Design the impeller of a small submerged pump that lifts water-based cleaner, with some oil and fuel in it, to a parts washer's nozzle. It must give at least 1 m of head at no flow.

The motor gives at most 25 W at 3,000 rpm, or 25 / 314 = 0.08 N m, and may start either way. It starts only if the rotor turns at least 270° before it picks up the impeller.

Measure from the rotor's 8 mm shoulder towards the intake:
- The shaft is 4 mm and ends at 10.7 mm; a 7 mm retaining clip begins at 8.8 mm.
- The chamber's floor is at 12 mm. Its bore narrows from 40 to 39.3 mm. Intake holes fill a 17.5 mm circle.
- The 7 mm side outlet is centred at 6 mm.

Behind the shoulder, the motor's face is at 1 mm, with a 16.4 mm recess round the rotor. The rotor's driving dog stands there, 0.5 to 3 mm back, at radii of 4.5 to 7.5 mm over 40°.

Yearly need: 20,000.

Because the motor may start either way, the six vanes are straight and radial and pump equally in both directions. They are 35 mm across the tips: 3.14 x 0.035 x 50 = 5.5 m/s, and u²/2g gives about 1.5 m of head.

The impeller is loose on the shaft. Its own 40° dog meets the rotor's dog after 360 - 80 = 280° of free turn. The 0.08 N m acts at 6 mm radius, so 13 N presses on at least 3 x 1.7 mm of contact. That is under 3 MPa, which leaves room for the blow at each start.

I mould it in acetal, which slides well on a wet shaft and hardly swells in water. The bore starts at 4.2 mm for running play. The 8.5 mm hub leaves 0.3 mm to the clip.

The vanes end 11 mm from the shoulder, at least 0.7 mm off the chamber's floor. A conical eye, 18 mm wide at its mouth, opens over the intake holes and clears the clip. Vanes and hub have 1° of draft and stay in the core half as the mould opens.

The model, in FreeCAD:

```python
"""Impeller. Straight vanes on a disc, since the motor starts either way. It is loose on the shaft: the rotor gets up to speed before its dog picks it up."""

import math

import FreeCAD as App
import Part
from FreeCAD import Vector

PLASTIC = 2
DRAFT = 1
IMPELLER_D, VANES, VANE_H, VANE_T, EYE_DEPTH, SHAFT_D = 36, 6, 9, 1.4, 4, 4
HUB_H = 8.5
HUB_PLAY = 0.2
DOG_IN = 4.5
DOG_OUT = 7.5
DOG_H = 2.5
DOG_ARC = 40

X = Vector(1, 0, 0)
Z = Vector(0, 0, 1)


def dog():
    """A driving dog that stands on z = 0, beside the axis."""
    sector = Part.makeCylinder(DOG_OUT, DOG_H, Vector(), Z, DOG_ARC)
    return sector.cut(Part.makeCylinder(DOG_IN, DOG_H))


def drafted_cylinder(radius, height, draft, z=0):
    """A round boss on height z that narrows upwards by the draft angle."""
    top = radius - height * math.tan(math.radians(draft))
    return Part.makeCone(radius, top, height, Vector(0, 0, z))


def vane():
    """A drafted vane across the whole disc, along x."""
    x, y = (IMPELLER_D - 1) / 2, VANE_T / 2
    inset = VANE_H * math.tan(math.radians(DRAFT))
    x2, y2 = x - inset, y - inset
    # a wedge narrows along its y axis, so it is stood up afterwards
    wedge = Part.makeWedge(-x, 0, -y, -y2, -x2, x, VANE_H, y, y2, x2)
    wedge.rotate(Vector(), X, 90)
    wedge.translate(Vector(0, 0, PLASTIC))
    return wedge


disc = drafted_cylinder(IMPELLER_D / 2, PLASTIC, DRAFT)
vanes = [vane().rotated(Vector(), Z, k * 360 / VANES) for k in range(VANES // 2)]
impeller = disc.multiFuse(vanes).removeSplitter()

# the eye
eye = Part.makeCone(SHAFT_D / 2 + PLASTIC + 1, IMPELLER_D / 4, EYE_DEPTH,
                    Vector(0, 0, PLASTIC + VANE_H - EYE_DEPTH))
impeller = impeller.cut(eye)

hub = drafted_cylinder(SHAFT_D / 2 + PLASTIC, HUB_H - PLASTIC, DRAFT, PLASTIC)
impeller = impeller.fuse(hub).removeSplitter()

bore = drafted_cylinder((SHAFT_D + HUB_PLAY) / 2, HUB_H, -DRAFT / 2)
impeller = impeller.cut(bore)

impeller = impeller.fuse(dog().rotated(Vector(), X, 180))

result = impeller.removeSplitter()
Part.show(result)
```
